- Joins two aluminium lens bars, one below and one above a heated plate chamber, and keeps their beams in line. A reference beam runs up through it.
- Datum: the reference beam at the lower bar's top face; x right, y rear, z up, in mm.
- Lower bar: face at z = 0. Upper bar: face at z = 43.
- Both bars have 3.02 mm holes for 3 x 8 dowels at (0, 10) and (0, 36), and M3 screws at (0, 17) and (0, 29). The screws enter 6 mm from below and 7 mm from above.
- A 6 mm wide lens on the lower bar domes 1.1 mm above z = 0 on the beam.
- The furthest beam is at x = 88.
- Room: a sheet wall at x = -5 and the heater's skirt at x = 5.1. Both bars' seats run from y = -7 to 40.
- The load is only the upper bar and its detectors.
- 600 are needed each year.

The two bars reach out sideways from this post, so a small turn here moves the far beams apart. Only 10.1 mm is free between wall and heater. The post is therefore 9 mm thick and gets its stiffness and pin spacing from its 47 mm length.

Each end has two dowels 26 mm apart. With 0.02 mm of play in the bar's holes, a bar can turn by 0.02 / 26, which shifts the beam 88 mm away by about 0.07 mm. The dowels are pressed into 2.98 mm holes here, so play exists on one side only. Two M3 threads between them, 8 mm deep, clamp each bar.

A 6.2 mm bore clears the lens's dome and leaves 1.4 mm of wall on each side.

It is a plain block of 6061, milled so that the end faces are parallel and 43 mm apart. Being aluminium like the bars, it grows with them as the chamber warms. Black anodising keeps reflections in the bore down.

The model, in OpenSCAD:

```openscad
// Fork post. It is drawn in the product's coordinates: the brief's datum lies at (-97, 116, 128.5) here.

$fn = 96;
eps = 0.01;

M3_D = 3;
M3_DEPTH = 8;
DOWEL_L = 8;
DOWEL_TIGHT = 2.98;

function pair(middle, span) = [middle - span / 2, middle + span / 2];

DECK = 109.5;
READ_Y = 116;
BAR_W = 14;
LOWER_BAR_H = 19;
POST_H = 43;
CHANNEL_X = -97;
POST_X = pair(CHANNEL_X, 9);
POST_Y = [READ_Y - BAR_W / 2, READ_Y + 40];
POST_BORE = 6.2;
POST_Z = DECK + LOWER_BAR_H;
UPPER_Z = DECK + LOWER_BAR_H + POST_H;
FORK_PINS = pair(READ_Y + 23, 26);
FORK_SCREWS = pair(READ_Y + 23, 12);

module block(xs, ys, zs) {
    translate([xs[0], ys[0], zs[0]])
        cube([xs[1] - xs[0], ys[1] - ys[0], zs[1] - zs[0]]);
}

// Holes up from z = 0, in a row along y at the reference beam's x
module holes(ys, d, depth) {
    for (y = ys)
        translate([CHANNEL_X, y, -eps])
            cylinder(d = d, h = depth + eps);
}

module fork_holes() {
    holes(FORK_SCREWS, M3_D, M3_DEPTH);
    holes(FORK_PINS, DOWEL_TIGHT, DOWEL_L / 2 + 1);
}

module post() {
    difference() {
        block(POST_X, POST_Y, [POST_Z, UPPER_Z]);
        translate([0, 0, POST_Z]) {
            holes([READ_Y], POST_BORE, POST_H + eps);
            fork_holes();
        }
        translate([0, 0, UPPER_Z])
            mirror([0, 0, 1])
                fork_holes();
    }
}

post();
```
